In each steered corner of a small robot, two suspension links hinge on an upright plate that turns with the wheel. Please design that plate; 600 a year, for indoor use.

Datum: centre of the lower pivot axis, which runs across the plate. The upper axis is 42 mm above.

- At each pivot, link bushes fill the space from 13.4 to 19.4 mm either side of centre. The link ends are 6 mm high and swing 20° down and 9° up.
- Pivot pins, 3 mm in diameter, come in from both sides and end 10.5 mm from centre. The plate must locate them.
- 3 mm ears hold the pins. They lie on faces 19.5 mm from centre, with M3 screws 8 and 15.5 mm from each pivot, towards the other one.
- A foot meets the plate 19.5 mm below the datum, and an arm 57.5 mm above. Each has M3 screws at ±9 mm and 3 mm dowels at ±3.5 mm, which must stay in line.

A kerb blow bends the plate by 14 N m at the lower pivot.

Almost every interface lies on an edge, so this is a 6 mm plate of 6061-T6, milled in two set-ups. The edge holes are then drilled, reamed and tapped in a jig.

The outline follows the links. At each pivot the plate narrows to 26.6 mm, which leaves 0.1 mm beside each bush. Between the pivots, from 5 to 37 mm, it widens to 39 mm and gives the ears their seats and threads.

The pins end in reamed blind holes, 3.02 mm wide and 3 mm deep, so the plate itself sets the pivot positions. The dowels are pressed into 2.98 mm holes and keep foot and arm in line; the screws only clamp.

The blow bends the plate across its thickness. At the lower pivot that gives 14,000/(26.6 × 6²/6) = 88 MPa, against a yield of about 276. A 15 × 30 mm window between the pivots leaves 24 mm of width, which is enough there.

The part in build123d (millimetres):

```python
"""Upright, lying flat: y runs up from the lower pivot axis, which lies at mid-thickness, z = 3."""

import math
from typing import NamedTuple
from build123d import *

LINK_GAP = 42
INNER_Z = 86
PITCH = {2.5: 0.45, 3: 0.5, 4: 0.7}  # ISO metric coarse
LEAD_IN, PRESS, SLIP = 0.3, 0.02, 0.02


class Bore(NamedTuple):
    at: tuple
    along: tuple
    d: float
    depth: float
    sink: float = 0
    tap: float = 0
    thread: float = 0
    ream: bool = False
    blind: bool = False


def tapped(at, along, size, thread, through=0):
    """A metric thread: blind with four pitches of drilled hole under it, or in a hole through that thickness."""
    return Bore(at, along, round(size - PITCH[size], 2), through or thread + 4 * PITCH[size], size + 0.4, size, thread, blind=not through)


def reamed(at, along, d, depth, blind=False):
    return Bore(at, along, d, depth, round(d + 2 * LEAD_IN, 1), ream=True, blind=blind)


def both_sides(half):
    """An outline from its right half."""
    return half + [(-x, y) for x, y in reversed(half)]


PLATE_Z, PLATE_T = 50, 3  # the robot's lower plate, not this part: height above the floor, thickness
BEAM_Z = PLATE_Z + PLATE_T
BEAM_T = 7
BEAM_TOP = BEAM_Z + BEAM_T
PIN_D = 3
PIN_PILOT = 3
SIDE_PLAY = 0.1
FRAME_T, FRAME_HALF, NOTCH, INSIDE_R = 6, 19.5, 5, 2.2
PIVOT_BUSH = (4, 3.04, 6)  # outside, bore, length: flush outside, and against the neck inside
LINK_HALF = FRAME_HALF - SIDE_PLAY
NECK_HALF = LINK_HALF - PIVOT_BUSH[2] - SIDE_PLAY
EAR_SCREWS = (8, 15.5)
EAR_THREAD = 6
EAR_LEVELS = [*EAR_SCREWS, *(LINK_GAP - x for x in EAR_SCREWS)]
FOOT_Z = BEAM_TOP + 0.5
FOOT_T = 6
END_SCREW_Y = 9
FOOT_TOP = FOOT_Z + FOOT_T
TOP_ARM_Z = 143.5
UPRIGHT_FOOT, UPRIGHT_HEAD = FOOT_TOP - INNER_Z, TOP_ARM_Z - INNER_Z
UPRIGHT_WINDOW, END_THREAD = (15, 30), 8.5
DOWEL_Y, DOWEL_L = 3.5, 10  # two at each end of the upright keep foot and arm in line
FRAME_BORES = ([reamed((s * NECK_HALF, z, FRAME_T / 2), (-s, 0, 0), PIN_D + SLIP, PIN_PILOT, blind=True) for s in (1, -1) for z in (0, LINK_GAP)]
               + [tapped((s * FRAME_HALF, z, FRAME_T / 2), (-s, 0, 0), 3, EAR_THREAD) for s in (1, -1) for z in EAR_LEVELS])
UPRIGHT_ENDS = [(s, z, way) for z, way in ((UPRIGHT_FOOT, 1), (UPRIGHT_HEAD, -1)) for s in (1, -1)]
UPRIGHT_BORES = (FRAME_BORES + [tapped((s * END_SCREW_Y, z, FRAME_T / 2), (0, way, 0), 3, END_THREAD) for s, z, way in UPRIGHT_ENDS]
                 + [reamed((s * DOWEL_Y, z, FRAME_T / 2), (0, way, 0), PIN_D - PRESS, DOWEL_L / 2 + 0.5, blind=True) for s, z, way in UPRIGHT_ENDS])


def cutter(b):
    """The room that a hole takes, hanging from z = 0."""
    r, top = b.d / 2, (b.tap or b.d) / 2
    mouth = [(b.sink / 2, 0), (top, top - b.sink / 2)] if b.sink else [(top, 0)]
    thread = [(top, -b.thread)] + [(r, -b.thread)] * (b.thread < b.depth) if b.tap else []
    floor = [(r, -b.depth)] * (b.thread < b.depth) + [(0, -b.depth - b.blind * r / math.tan(math.radians(59)))]
    return Solid.revolve(Face(Wire.make_polygon([(x, 0, z) for x, z in [(0, 0), *mouth, *thread, *floor]])), 360, Axis.Z)


def drill(bores):
    """Cuts holes into the part in hand."""
    add([facing(b.at, -Vector(b.along)) * cutter(b) for b in bores], mode=Mode.SUBTRACT)


def facing(at, z_dir, x_dir=None):
    return Plane(at, x_dir=x_dir, z_dir=z_dir).location


def polygon(points, radius=0, plane=Plane.XY):
    """A face with straight sides; radius rounds all corners, or each its own."""
    turn = sum(a[0] * b[1] - b[0] * a[1] for a, b in zip(points, points[1:] + points[:1]))
    with BuildSketch(plane) as face:
        Polygon(*(points if turn > 0 else points[::-1]), align=None)
        for point, r in zip(points, radius if isinstance(radius, list) else [radius] * len(points)):
            if r:
                fillet(face.vertices().sort_by_distance((*point, 0))[0], r)
    return face.sketch


FRAME_WAIST = [(NECK_HALF, NOTCH), (FRAME_HALF, NOTCH), (FRAME_HALF, LINK_GAP - NOTCH), (NECK_HALF, LINK_GAP - NOTCH)]
WAIST_RADII = [INSIDE_R, 0, 0, INSIDE_R]


def upright_outline():
    radii = [0, *WAIST_RADII, 0]
    with BuildSketch() as outline:
        add(polygon(both_sides([(NECK_HALF, UPRIGHT_FOOT), *FRAME_WAIST, (NECK_HALF, UPRIGHT_HEAD)]), radii + radii[::-1]))
        with Locations((0, LINK_GAP / 2)):
            RectangleRounded(*UPRIGHT_WINDOW, 4, mode=Mode.SUBTRACT)
    return outline.sketch


with BuildPart() as upright:
    extrude(upright_outline(), FRAME_T)
    drill(UPRIGHT_BORES)

result = upright.part
```
